- Turns a locking tab in a concrete mould, by way of two hanging pins.
- Datum: axis of a pneumatic rotary table whose face looks down; x and y are as seen from below.
- Table: 60 mm across, two M6 threads at (0, ±20), right through its 9.5 mm flange.
- Pins: 15.9 mm round steel at (30, -32) and (-30, 32), welded in, reaching 98 mm below this part. Nothing may stand up past the table's face.
- Motion: 106° to and fro at 180°/s, every 30 s.
- Load: 5 N m, shared by the pins as a couple. The tab is 24 mm wide and turns on the same axis.
- Concrete dust and release oil.
- A dozen a year.

The pins stand 43.9 mm from the axis and push square on the tab's flanks, with their middles 12 + 7.9 = 19.9 mm off the tab's middle line. The arm is then √(43.9² - 19.9²) = 39.1 mm, so each pushes with 5,000 / (2 x 39.1) = 64 N. At the end of a 98 mm pin that is 6.3 N m of bending where the pin enters the disc. A thick plate gives the pin length to sit in: 12.7 mm of S235, laser-cut.

The pin holes are 16.2 mm, 0.3 over the pin, so it slides in before welding. A diameter of 116 mm leaves 6 mm of rim outside them. Two flats bring the width down to 96 mm.

Two 6.6 mm holes take the M6 screws. With M6x20 screws, 7.3 mm enters the table's 9.5 mm threads. The disc is blackened, so no paint lies between it and the table.

The part in CadQuery (millimetres):

```python
"""Turner disc, seen from below: z = 0 lies on the table's face, and z runs down."""

import cadquery as cq


def mirrored(*points):
    """The points and their mirror images about both axes."""
    return sorted({(i * x, j * y) for x, y in points for i in (-1, 1) for j in (-1, 1)})


T13 = 12.7
CLEAR = {3: 3.2, 4: 4.5, 5: 5.5, 6: 6.6, 8: 9, 10: 11, 12: 13.5, 16: 17.5, 20: 22}  # ISO 273
DISC_SCREWS = mirrored((0, 20))
DISC_D, DISC_FLATS, TURNER_PINS = 116, 96, [(30, -32), (-30, 32)]
PIN_HOLE = 16.2


def make_turner_disc():
    flats = cq.Workplane("XY").rect(DISC_FLATS, 2 * DISC_D).extrude(T13)
    return (
        cq.Workplane("XY")
        .circle(DISC_D / 2)
        .extrude(T13)
        .intersect(flats)
        .faces(">Z")
        .workplane(origin=(0, 0, 0))
        .pushPoints(DISC_SCREWS)
        .hole(CLEAR[6])
        .faces(">Z")
        .workplane(origin=(0, 0, 0))
        .pushPoints(TURNER_PINS)
        .hole(PIN_HOLE)
    )


result = make_turner_disc()
```
